Needed: the back half of a small tilting camera housing on a drone, 50,000 a year. It closes the housing behind the camera module and turns with it from straight ahead to straight down. All sizes are in mm from the middle of the tilt axis, which lies in the joint between the halves.

- Front half: 20 wide and 14 high at the joint, with screw pilots 7 either side; the screws are 1.4 x 6 and need about 4.8 in the front half.
- Cheeks: 10.8 to 13.0 out on each side, with round seats 4.2 across. A rubber ring, 4 inside and 1 thick, sits on each pivot; squeezed between housing and cheek, it holds the tilt.
- A fixed plate lies 8 above the axis. The housing must pass under it while turning, then stop against it when the camera looks down.
- A fixed wall stands 9.1 behind the axis. The ribbon passes it through a notch higher up.
- The module's back, 8.6 square, lies in the joint plane and needs support.
- A flat ribbon 6.6 wide leaves backward and must not be pinched at the stop.

The fixed plate and the wall decide the shape. A square back, 7 mm high and 7 mm deep, would swing its corners at 9.9 mm: the upper one would strike the plate at 8 mm, and the lower one the wall at 9.1 mm. I make the back a half drum of 7 mm radius about the tilt axis, which passes with 1 mm to spare at every angle.

Two small posts reach 8 mm behind the axis. When the camera looks straight down they point upward and meet the plate. On the way their corners swing at 8.7 mm and pass the wall by 0.4 mm. They stand 7.6 mm apart, and the 6.6 mm ribbon runs between them from a slot 7.4 mm wide.

The piece is moulded in ABS with 1 mm walls and carries the other halves of the two 4 mm pivots. Inside, ribs above and below end in the joint plane and back the module. The screws sit in wells 3 mm wide with 1.2 mm of plastic under their heads, so the 6 mm screws reach 4.8 mm into the front half.

CAD program (CadQuery, mm):

```python
"""Camera rear. The origin is the middle of the tilt axis; z runs forward along the line of sight, and y downward when the camera looks ahead."""

import math
import cadquery as cq

WALL = 1.0
DRAFT = 1  # degrees
SLIGHT = 0.6  # draft of posts, ribs and bores, in degrees
DECK_Z = 22  # height of the fixed plate's top on the drone, as CAMERA_Z is the tilt axis's; the plate is WALL thick
SEAT = 1.2  # plastic under a screw's head
ENTRY = 0.3  # lead-in of moulded pegs and bores
RIBBON_W = 6.6
CAMERA_Z = 13
CAMERA_W = 20
CAMERA_H = 14
CAMERA_SCREW_X = 7
TRUNNION_D = 4
CHEEK_X = 10.8
CHEEK_T = 2.2
DOWN_STOP_X = RIBBON_W / 2 + 1.2  # the ribbon runs between the two stops for looking down

SCREWS = [(-CAMERA_SCREW_X, 0), (CAMERA_SCREW_X, 0)]


def posts(root_z, tip_z, d):
    """Round bosses or core pins at the screws, d across at the tip and wider toward the root."""
    height = tip_z - root_z
    root_r = d / 2 + height * math.tan(math.radians(SLIGHT))
    return (
        cq.Workplane("XY", origin=(0, 0, root_z))
        .pushPoints(SCREWS)
        .circle(root_r)
        .extrude(height, taper=SLIGHT)
    )


def camera_back(inset):
    drum = cq.Workplane("YZ").circle(CAMERA_H / 2 - inset).extrude(CAMERA_W, both=True)
    outline = (
        cq.Sketch()
        .rect(CAMERA_W - 2 * inset, CAMERA_H + 0.02 - 2 * inset)
        .vertices()
        .fillet(3 - inset)
    )
    return drum.intersect(cq.Workplane("XY").placeSketch(outline).extrude(-8, taper=DRAFT))


def trunnion():
    """The half of a pin that lies below the tilt axis."""
    start, end, r = CAMERA_W / 2 - 0.8, CHEEK_X + CHEEK_T, TRUNNION_D / 2
    return (
        cq.Workplane("XY")
        .polyline([(start, 0), (start, -r), (end - ENTRY, -r), (end, ENTRY - r), (end, 0)])
        .close()
        .revolve(180, (0, 0, 0), (1, 0, 0))
    )


pin = trunnion()
rear = camera_back(0).union(pin).union(pin.mirror("YZ"))

# stops for looking down
stop_root, stop_tip = -5.6, CAMERA_Z - DECK_Z + WALL
rear = rear.union(
    cq.Workplane("XY", origin=(0, 0, stop_root))
    .pushPoints([(-DOWN_STOP_X, 2.7), (DOWN_STOP_X, 2.7)])
    .rect(1.4, 1.6)
    .extrude(stop_tip - stop_root, taper=DRAFT)
)

ribs = (
    cq.Workplane("XY", origin=(0, 0, -8))
    .pushPoints([(0, -5.3), (0, 5.3)])
    .rect(1.2, 5)
    .extrude(8, taper=SLIGHT)
)
rear = rear.cut(camera_back(WALL).cut(posts(-8, 0, 5)).cut(ribs))

rear = rear.cut(posts(-CAMERA_H / 2 - 0.5, -SEAT, 3))
rear = rear.cut(cq.Workplane("XY").pushPoints(SCREWS).circle(1.6 / 2).extrude(-SEAT))

# the ribbon's way out
rear = rear.cut(
    cq.Workplane("XY", origin=(0, 0, -8)).rect(RIBBON_W + 0.8, 1.6).extrude(3)
)

result = rear
```
